Design the side plate of a gantry's end carriage. Two stand 156 mm apart and form a welded box round two 200 mm wheels; four per machine, 120 a year.

Datum: heights from the shop floor, lengths from a line 215 mm behind the front axle.

- Axles: at -215 and 1,200, height 384. Each turns in a flanged housing with a 116 mm spigot and four M10 bolts on a 138 mm circle.
- Box end plates: inner faces at -328 and 1,388.
- Top plate: underside at 613.
- Floor plate between the wheels: from -90 to 1,000, underside at 450.
- Rail head: at 284; stay clear of it.

Legs press down on the box at 128 and 1,095, with up to 4.5 and 4 kN per side plate. The bores of both plates must line up. Indoors, with flux dust.

The plate is a beam on two axles, so I check it under the front leg. The front axle carries about 3.7 kN, 343 mm away: 1.27 kN m. Between the wheels the plate is 163 mm deep and 12 thick, which gives 24 MPa before top and floor plates help. That is ample, so the lower edge steps up to the floor plate at 450.

At the wheels the plate runs down to 295, 11 mm above the rail head, to surround the 116 mm bores. The 12 mm thickness also gives the M10 housing bolts more than a diameter of thread.

It is laser-cut from S235, which welds readily. The bores are milled and the bolt holes tapped only after the box is welded, since welding would pull two separately finished plates out of line.

The part in FreeCAD (millimetres):

```python
"""Truck side."""

import math
import FreeCAD as App
import Part
from FreeCAD import Vector

BASE = (250, 150, 8)
RAIL_H = 134
RAIL_TOP = BASE[1] + RAIL_H
TRUCK_T = 12
TRUCK_Y = (-340, 1400)
TRUCK_Z = (295, 625)
BELLY_Y = (-90, 1000)
BELLY_Z = 450
WHEEL_D = 200
WHEEL_Y = (-215, 1200)
AXLE_Z = RAIL_TOP + WHEEL_D / 2
HOUSING_SPIGOT = 116
HOUSING_PCD = 138


def drill(shape, points, d, depth):
    return shape.cut([Part.makeCylinder(d / 2, depth, Vector(*p)) for p in points])


def bolt_circle(pcd):
    return [(x * pcd / math.sqrt(8), y * pcd / math.sqrt(8)) for x in (-1, 1) for y in (-1, 1)]


TRUCK_IN_Y = (TRUCK_Y[0] + TRUCK_T, TRUCK_Y[1] - TRUCK_T)
TRUCK_IN_TOP = TRUCK_Z[1] - TRUCK_T

(y0, y1), (b0, b1), low = TRUCK_IN_Y, BELLY_Y, TRUCK_Z[0]
corners = [(y0, low), (b0, low), (b0, BELLY_Z), (b1, BELLY_Z), (b1, low), (y1, low), (y1, TRUCK_IN_TOP), (y0, TRUCK_IN_TOP)]
outline = Part.makePolygon([Vector(x, y, 0) for x, y in [*corners, corners[0]]])
part = Part.Face(outline).extrude(Vector(0, 0, TRUCK_T))
part = drill(part, [(y, AXLE_Z, 0) for y in WHEEL_Y], HOUSING_SPIGOT, TRUCK_T)
part = drill(part, [(y + u, AXLE_Z + v, 0) for y in WHEEL_Y for u, v in bolt_circle(HOUSING_PCD)], 10, TRUCK_T)

result = part
Part.show(result)
```
